Please design the lid for the service opening at the front of a robot's cast base. Behind it are a grease drain plug and cables, and the hall is full of wood dust. The opening is 170 mm wide and 100 mm high with 16 mm corners. Round it is a flat machined face of about 237 x 165 mm. Measured from the opening's centre, the face has six M6 threads, 13 mm deep, at x = -98, 0 and 98 mm and y = ±63 mm. The lid sits at knee height, so allow for a 500 N kick in the middle. It comes off for each grease change. 1,000 a year.

A flat plate does this job. At 228 x 156 mm it overlaps the opening by 28 mm or more all round, enough to keep dust out, and stays 4.5 mm inside the machined face so that no edge hangs over. The corners are rounded to 20 mm.

I take 4.76 mm mild steel. The kick across the 100 mm height gives 500 x 100/4 = 12.5 N m. Even if only a 100 mm wide strip carries it, that is 33 MPa, so the lid stays flat and keeps sealing. Six 6.6 mm holes match the threads, with at least 13 mm from their centres to the edge.

Outline and holes are laser-cut in one go. The lid is handled at every service, so it is tumbled to blunt its edges, then painted.

The model, in CadQuery:

```python
"""Front cover."""

import cadquery as cq

CLEARANCE = {3: 3.4, 4: 4.5, 5: 5.5, 6: 6.6, 8: 9, 10: 11, 12: 13.5, 16: 17.5, 20: 22}  # ISO 273, medium


def grid(xs, ys):
    return tuple((x, y) for y in ys for x in xs)


def both(size):
    return -size, size


FRONT_COVER_SIZE, COVER_THICK = (228, 156), 4.76
FRONT_COVER_BOLTS = grid((-98, 0, 98), both(63))

result = (
    cq.Workplane("XY")
    .rect(*FRONT_COVER_SIZE)
    .extrude(COVER_THICK)
    .edges("|Z")
    .fillet(20)
    .pushPoints(FRONT_COVER_BOLTS)
    .circle(CLEARANCE[6] / 2)
    .cutThruAll()
)
```
